Under the cab door at the loader's nose there should be a step for the driver, right across the machine. The same piece must give the oil tank's fixing screws something to hold in.

x runs rearward, z up from the ground. The tub's sides have their inner faces 68 mm apart. The tank's flat front face is at x = -26, from z = 23 to 63. Its end plates each have an ear, 2 mm thick, that lies between this piece and the tub's side. The ears are welded to the tank and painted with it; before paint there are 63.6 mm between them. At (x, z) = (-29, 53.5) an M1.6 screw, 8 mm long, comes through 2 mm of tub side and the ear from each side. The front edge of the tub's sides is at about x = -33 here, and the step should stand out beyond it.

Knocks and wet sand; the tank weighs 0.2 kg. 300 a year.

A plain block across the nose serves as step and as anchor for the screws. It is 63 mm long, which leaves 0.3 mm at each end before the ears are painted. The 0.2 mm of play between each ear and the tub's side is no help to the step, as it lies outside the ears. Between them there are 63.6 mm, less about 0.1 mm of paint on each, and a sintered block this long can come out 0.3 mm over. At the full 63.6 mm the step could be 0.5 mm too long and jam; at 63 mm it has 0.1 mm to spare even then.

I sinter it in black PA12. At about 6 cm³ it can stay solid: hollowing would save a few grams and weaken the ends, where the screws hold. Nylon takes knocks and doesn't rust.

The section is 14 mm deep and 8.5 mm high. Its back is flat against the tank. The front stands about 7 mm proud of the tub and is bevelled underneath, so it looks like a tread and sheds sand. Each end has a 1.3 mm pilot hole, 5 mm deep. The thread-forming screw enters 3.5 mm, so it can't bottom before it clamps the ear.

CAD program (FreeCAD, mm):

```python
"""Step."""

import FreeCAD as App
import Part
from FreeCAD import Vector

PLATE = 2
PILOT = 1.3
TUB = 36
INSIDE = TUB - PLATE
DROP_IN = INSIDE - 0.2  # what drops into the painted tub
PLAY = 0.3  # at each end, for the paint on the tank's ears and the growth in sintering
TANK_BOLT = (-29, 53.5)
STEP = [(-40, 53.6), (-34, 48), (-26, 48), (-26, 56.5), (-33, 56.5), (-40, 55)]

end = DROP_IN - PLATE - PLAY

profile = Part.makePolygon([Vector(x, -end, z) for x, z in STEP + STEP[:1]])
step = Part.Face(profile).extrude(Vector(0, 2 * end, 0))

pilots = [
    Part.makeCylinder(PILOT / 2, 5, Vector(TANK_BOLT[0], -side * end, TANK_BOLT[1]), Vector(0, side, 0))
    for side in (1, -1)
]

result = step.cut(pilots)
Part.show(result)
```
